A robot gripper's beam has a flat aluminium bed inside a sheet cover. This part stands on the bed's back. It holds one edge of the cover and, at one of its two places, a light hose bracket.

Datum: the bed's back face at mid-height.
- Bed: 107 mm high, with M5 threads 40 mm above and below the middle.
- Cover: its inner face lies 60.5 mm below the middle. An M5 screw comes up through it, 14 mm behind the bed, and reaches in 8 mm. At the place without the hose bracket, face and screw lie as far above the middle instead, and the screw comes down: the bar is turned end for end there.
- Hose bracket: two posts, 14 mm across, stand 14 mm above and below the middle. Their M6 screws come from behind and reach in 11 mm.
- Room: the cover's back wall is 24 mm behind the bed.
- Load: the cover, and a hose of about 1 kg at 2 g.
- Needed: 40 a year, the same for both places.

All the screws lie in one plane, so a straight length of 6061 flat bar does the job. It is sawn to length and drilled.

The section is 15 × 20 mm. The 15 mm width gives the 14 mm posts a full seat. The 20 mm depth leaves 4 mm to the cover's back wall and puts the cover's screw 6 mm from the bar's rear face.

The bar starts at the cover's inner face, 60.5 mm below the middle, and ends level with the bed's upper edge, so it is 114 mm long. The M5 thread for the cover is 10 mm deep in the lower end. Its drilled hole stops short of the cross hole for the lower bed screw.

Two 5.5 mm holes take the bed screws. These need button heads, 2.75 mm high: a cap screw's 5 mm head would hit the cover's back wall. The two M6 threads for the posts go right through. They are in every bar, though only one place uses them, so that there is one piece to make and stock.

CAD program (OpenSCAD, mm):

```openscad
/* Cover bar. Across the bed's back: it takes one screw of the cover, and at one of its two places the hose bracket's posts.

y runs backward, with the bed's back face at y = 110; z runs up from the bed's mid-height.
*/

$fn = 96;

DRILL_POINT = 140;
BEAM_H = 125;
SHEET = 2;
PROFILE_H = 107;
PROFILE_Y1 = 110;
INSIDE_Z = BEAM_H / 2 - SHEET;
SHELL_SCREW_Y = 124;
BAR_W = 15;
BAR_T = 20;
POST_Z = 14;

BAR_HOLE_D = 5.5;
BAR_HOLE_Z = 40;
SHELL_TAP_D = 5;
SHELL_TAP_DEPTH = 10;
SHELL_TAP_PITCH = 0.8;  // ISO 261 coarse
POST_TAP_D = 6;

eps = 0.01;

// A pair of holes through the bar's thickness, at z above and below the mid-height.
module through_holes(d, z) {
    for (way = [-1, 1])
        translate([0, PROFILE_Y1 + BAR_T + eps, way * z])
            rotate([90, 0, 0])
                cylinder(d = d, h = BAR_T + 2 * eps);
}

// A blind tapped hole going up from the origin, with its tap drill's run-out and point.
module blind_tap(d, depth, pitch) {
    r = d / 2;
    drill_r = (d - pitch) / 2;
    drill_depth = depth + 3 * pitch;
    tip = drill_depth + drill_r / tan(DRILL_POINT / 2);
    rotate_extrude()
        polygon([
            [0, -eps], [r, -eps], [r, depth],
            [drill_r, depth], [drill_r, drill_depth], [0, tip]
        ]);
}

difference() {
    translate([-BAR_W / 2, PROFILE_Y1, -INSIDE_Z])
        cube([BAR_W, BAR_T, INSIDE_Z + PROFILE_H / 2]);

    through_holes(BAR_HOLE_D, BAR_HOLE_Z);

    translate([0, SHELL_SCREW_Y, -INSIDE_Z])
        blind_tap(SHELL_TAP_D, SHELL_TAP_DEPTH, SHELL_TAP_PITCH);

    through_holes(POST_TAP_D, POST_Z);
}
```
